The worm of a rotary table is set for play by moving it along its axis, together with its thrust bearings. This part holds those bearings in the iron housing. Distances run from the housing's side face, plus inwards.

- **Housing:** 60 mm bore through a 52 mm wall, with oil behind it.
- **Bearings:** a matched pair, 47 mm outside and 28 mm long, inner end at 46 mm; fitted from outside.
- **Worm:** its 26 mm neck passes inwards from the bearings.
- **Shim:** 5.8 mm thick and 86 mm across, against the side face. Grinding up to 5 mm off it must shift bearings and worm inwards by as much.
- **Cap:** enters from outside and presses on the bearings' outer rings. Its flange starts at -14.8 mm, and its four M6 screws run on a 73 mm circle into the housing.
- **Thrust:** 3.3 kN either way.

300 a year are needed.

A flanged sleeve lets the bearings move as one unit: the flange rests on the shim, so a thinner shim lets the whole sleeve slide further in.

It is turned from C45. The 47 mm seat and the outside are ground true to each other, because any error between them would shift the worm against its wheel. The outside is 59.98 mm in the 60 mm bore, close enough to guide yet free to slide.

- **Seat:** open to the outside, where the bearings enter. At its inner end a lip 5 mm thick stops their outer rings. It takes the inward thrust and the cap's clamping force, and its 40 mm opening clears the worm's neck.
- **Flange:** 86 mm across like the shim, and 8 mm thick. It ends 1 mm short of the cap's flange, so the cap presses on the bearings first. Four 6.6 mm holes pass the cap's screws.
- **O-ring:** 2 mm cord, 8 mm inside the housing's face. After the full 5 mm of adjustment it still lies within the wall.

The model, in build123d:

```python
"""Worm sleeve. z runs inwards along the worm's axis, from the worm's middle; the housing's side face lies at z = -122."""

from math import hypot
from build123d import *

WIDTH = 244
DEPTH = 205
SIDE = WIDTH / 2
CLEAR = {4: 4.5, 5: 5.5, 6: 6.6, 8: 9, 12: 13.5}
CLOSE = 0.01
CORD = {2: (1.55, 2.8), 3: (2.4, 4)}
SEAT_R = 23.5
THRUST_Y = -76
SLEEVE_R, CAP_R, CAP_T, SHIM_T, CAP_BOLTS = 30, 43, 8, 5.8, (36.5, 4, 45)
SLEEVE_Y = -SIDE - SHIM_T - CAP_T


def seal_groove(radius, middle, cord, way=-1, deeper=0):
    depth, width = CORD[cord]
    return radius + way * (depth + deeper), radius - way, middle - width / 2, middle + width / 2


def plain(radius, start, end, chamfer=0.5):
    return [(radius, start, chamfer), (radius, end, chamfer)]


SLEEVE = ([(CAP_R, SLEEVE_Y, 0.5), (CAP_R, SLEEVE_Y + CAP_T, 0.5), (SLEEVE_R - CLOSE, SLEEVE_Y + CAP_T), (SLEEVE_R - CLOSE, THRUST_Y + 5, 1)],
          [(SEAT_R, SLEEVE_Y, 1), (SEAT_R, THRUST_Y), (20, THRUST_Y), (20, THRUST_Y + 5, 0.5)])
SLEEVE_GROOVE = seal_groove(SLEEVE_R, -SIDE + 8, 2)


def chamfered(outline):
    """The corners of a turned outline, with each chamfer as two of them."""
    points = []
    for k, (r, z, *size) in enumerate(outline):
        if not any(size):
            points.append((r, z))
            continue
        for near_r, near_z, *_ in (outline[k - 1] if k else outline[-1], outline[(k + 1) % len(outline)]):
            step = size[0] / hypot(near_r - r, near_z - z)
            points.append((r + (near_r - r) * step, z + (near_z - z) * step))
    return points


def section(outside, bore=None):
    bore = bore or [(0, outside[0][1]), (0, outside[-1][1])]
    return Face(Wire.make_polygon([(r, 0, z) for r, z in chamfered(outside + bore[::-1])]))


def band(r0, r1, z0, z1):
    return section(plain(r1, z0, z1, 0), plain(r0, z0, z1, 0))


outline = SLEEVE
groove = SLEEVE_GROOVE
bolts = CAP_BOLTS

with BuildPart() as piece:
    revolve(section(*outline), Axis.Z)
    revolve(band(*groove), Axis.Z, mode=Mode.SUBTRACT)
    with PolarLocations(*bolts):
        Hole(CLEAR[6] / 2, DEPTH + 20)

result = piece.part
```
